- Last gear of a servo: turns the output shaft with 11.8 N·m at stall and 3.9 N·m continuously, reversing, in grease.
- Datum: underside of the shaft's 19.8 mm collar, which stops the gear; distances downwards.
- Shaft seat: solid steel, 16.03 mm diameter, from 0 to 5.5.
- Driving pinion: 12 teeth, module 0.8, 20 degrees, shift +0.3, thinned 0.02 mm, covering 0 to 6.0. Centre distance 22 mm.
- A wheel fixed under that pinion has its face at 6.0 and reaches below this gear.
- Housing bore round the gear: 36.6 mm.
- One per servo, 1,000 servos a year.

This gear carries the highest tooth force in the drive: 11.8 / 0.0172 = 686 N. The centre distance sets 43 teeth, and a −0.3 shift suits the pinion. The tip diameter is 35.5 mm, which leaves 0.5 mm to the housing.

Width is worth having here, so the gear uses the whole 5.5 mm seat and still clears the wheel below by 0.5 mm. The load is 686 / (5.5 × 0.8) = 156 MPa, near 400 MPa at the root with a form factor of 2.5. That calls for 16MnCr5, hobbed, case-hardened and ground.

The bore is a plain 16 mm. On the 16.03 mm seat the fit presses with about 147 MPa and, at 0.12 friction, holds some 39 N·m, over three times stall. A keyway would weaken gear and shaft for nothing.

The part in CadQuery (millimetres):

```python
"""Output gear."""

from math import acos, cos, hypot, pi, radians, sin, tan
import cadquery as cq

PRESSURE_ANGLE = 20
SHIFT = 0.3                 # pinions plus, wheels minus: the distances stay standard
BACKLASH = 0.02             # off each gear of a pair
MODULE_4 = 0.8
OUTPUT_TEETH = 43
OUTPUT_W = 5.5
OUTPUT_SEAT = 16


def tip_radius(module, teeth, shift):
    return module * (teeth / 2 + 1 + shift)


def root_radius(module, teeth, shift):
    return module * (teeth / 2 - 1.25 + shift)


def tooth_outline(module, teeth, shift):
    """Involute spur teeth; one tooth stands on +x."""
    alpha = radians(PRESSURE_ANGLE)
    pitch_r, base_r = module * teeth / 2, module * teeth / 2 * cos(alpha)
    tip_r, root_r = tip_radius(module, teeth, shift), root_radius(module, teeth, shift)
    thick = (module * (pi / 2 + 2 * shift * tan(alpha)) - BACKLASH) / (2 * pitch_r) + tan(alpha) - alpha

    def flank(r):
        a = acos(min(1, base_r / r))
        return thick - tan(a) + a

    def at(r, angle):
        return (r * cos(angle), r * sin(angle))

    radii = [base_r + (tip_r - base_r) * k / 3 for k in range(4)]
    step, half = 2 * pi / teeth, flank(base_r)
    outline = cq.Workplane("XY").moveTo(*at(root_r, -half))
    for k in range(teeth):
        mid = step * k
        outline = (
            outline
            .lineTo(*at(base_r, mid - half))
            .spline([at(r, mid - flank(r)) for r in radii[1:]], includeCurrent=True)
            .threePointArc(at(tip_r, mid), at(tip_r, mid + flank(tip_r)))
            .spline([at(r, mid + flank(r)) for r in reversed(radii[:-1])], includeCurrent=True)
            .lineTo(*at(root_r, mid + half))
            .threePointArc(at(root_r, mid + step / 2), at(root_r, mid + step - half))
        )
    return outline.close()


module = MODULE_4
teeth = OUTPUT_TEETH
width = OUTPUT_W
bore = OUTPUT_SEAT

root_limit = root_radius(module, teeth, -SHIFT) + 0.01 * module

result = (
    tooth_outline(module, teeth, -SHIFT)
    .extrude(width)
    # tooth roots
    .edges("|Z")
    .filter(lambda e: hypot(e.Center().x, e.Center().y) < root_limit)
    .fillet(0.2 * module)
    .faces(">Z")
    .workplane(origin=(0, 0, width))
    .hole(bore)
)
```
